A quarter turn of this shaft clamps a lathe tailstock to its bed, by lifting a vertical draw bolt at least 1.3 mm and drawing it with 5.3 kN for 10 N·m. Measured forward from a 21 mm seat in the housing, it turns in a 10 mm blind bore, 56 mm deep; the bolt's 11 mm eye, 15.9 mm wide, hangs on it at 28 mm, in a 16 mm hole; a 3 mm screw tip that keeps it in reaches to 3.5 mm from its axis at 49 mm. Behind the seat, an M10 wave washer is squeezed to 0.8 mm, and at 12 mm an 8 mm bar with an 8.08 mm knurl crosses the shaft, slanted 25 degrees; it bites when level and can swing from 55 degrees above to 35 below. The shaft goes in from the seat's side, through the eye; 500 a year, oiled.

An eccentric gives this lift in a quarter turn and then holds itself by friction. To pass through bore and eye, it must lie inside the 9.95 mm journal: 7.4 mm across with 1.2 mm of throw, it reaches 4.9 mm from the axis, against 4.975. With the bar level it stands 70 degrees before its top, so the swing lifts the bolt 1.5 mm and never passes the top.

It is 18 mm wide with 1 mm root radii, which leaves 16 mm of straight length for the eye. The contact leans about 39 degrees, so 5.3 kN becomes 6.8 kN. Spread over the eye's 15.9 mm, in a span of about 20 mm, that bends the eccentric to about 515 MPa, which calls for heat-treated 42CrMo4. The shaft is turned, set over for the eccentric, and induction-hardened there.

The 18 mm domed head squeezes the wave washer, which keeps the bar where it is left. An 8.02 mm cross hole takes the bar, and a 3.5 mm groove the screw's tip.

CAD program (CadQuery, mm):

```python
"""Clamp shaft: z runs forward from the head's front face, 0.8 mm behind the housing's seat.

The sizes ending in _Y count forward from a point 38 mm behind that seat.
With the bar level, the end that is pressed down points to +x, and up is -y.
"""

from math import cos, radians, sin
import cadquery as cq

CHAMFER = 0.8
KEY_Y = 87
KEY_TIP_D = 3
BAR_Y = 26
BAR_D = 8
BAR_SLANT = 25
BAR_HOLE = BAR_D + 0.02
CAM_BORE = 10
CAM_SEAT_Y = 38
WAVE_GAP = 0.8  # squeezed to this under the shaft's head, it keeps the bar where it is left
CAM_D, CAM_L, CAM_HEAD_D, CAM_ROOT = CAM_BORE - 0.05, 55, 18, 0.5
CAM_GROOVE_D, CAM_GROOVE_W = 6.4, 3.5
THROW, ECCENTRIC_D, ECCENTRIC_W, ECCENTRIC_ROOT = 1.2, 7.4, 18, 1
LAG = 70  # with the bar level, the eccentric stands so far before its top
BOLT_Y = 66
CAM_Y = CAM_SEAT_Y - WAVE_GAP
CAM_GROOVE_Y = KEY_Y - (CAM_GROOVE_W - KEY_TIP_D) / 2  # the wave washer holds its front flank on the key screw
ECCENTRIC_AT = (-THROW * sin(radians(LAG)), -THROW * cos(radians(LAG)))

shaft = (
    cq.Workplane("XZ")
    .moveTo(0, BAR_Y - CAM_Y - CAM_HEAD_D / 2)
    .threePointArc(
        (CAM_HEAD_D / 2 * sin(radians(45)), BAR_Y - CAM_Y - CAM_HEAD_D / 2 * cos(radians(45))),
        (CAM_HEAD_D / 2, BAR_Y - CAM_Y),
    )
    .lineTo(CAM_HEAD_D / 2, 0)
    .lineTo(CAM_D / 2, 0)
    .lineTo(CAM_D / 2, CAM_L - CHAMFER)
    .lineTo(CAM_D / 2 - CHAMFER, CAM_L)
    .lineTo(0, CAM_L)
    .close()
    .revolve(360, (0, 0), (0, 1))
    .edges()
    .filter(lambda e: abs(e.Center().z) < 0.1 and e.radius() < CAM_BORE / 2)
    .fillet(CAM_ROOT)
)

groove = (
    cq.Workplane("XY", origin=(0, 0, CAM_GROOVE_Y - CAM_Y))
    .circle(CAM_D)
    .circle(CAM_GROOVE_D / 2)
    .extrude(CAM_GROOVE_W / 2, both=True)
)

recess = (
    cq.Workplane("XY", origin=(*ECCENTRIC_AT, BOLT_Y - CAM_Y - ECCENTRIC_W / 2))
    .circle(CAM_D)
    .circle(ECCENTRIC_D / 2)
    .extrude(ECCENTRIC_W)
    .edges("%CIRCLE")
    .fillet(ECCENTRIC_ROOT)
)

bar_hole = (
    cq.Workplane(
        cq.Plane(
            origin=(0, 0, BAR_Y - CAM_Y),
            xDir=(0, 1, 0),
            normal=(cos(radians(BAR_SLANT)), 0, sin(radians(BAR_SLANT))),
        )
    )
    .circle(BAR_HOLE / 2)
    .extrude(CAM_HEAD_D, both=True)
)

result = shaft.cut(groove).cut(recess).cut(bar_hole)
```
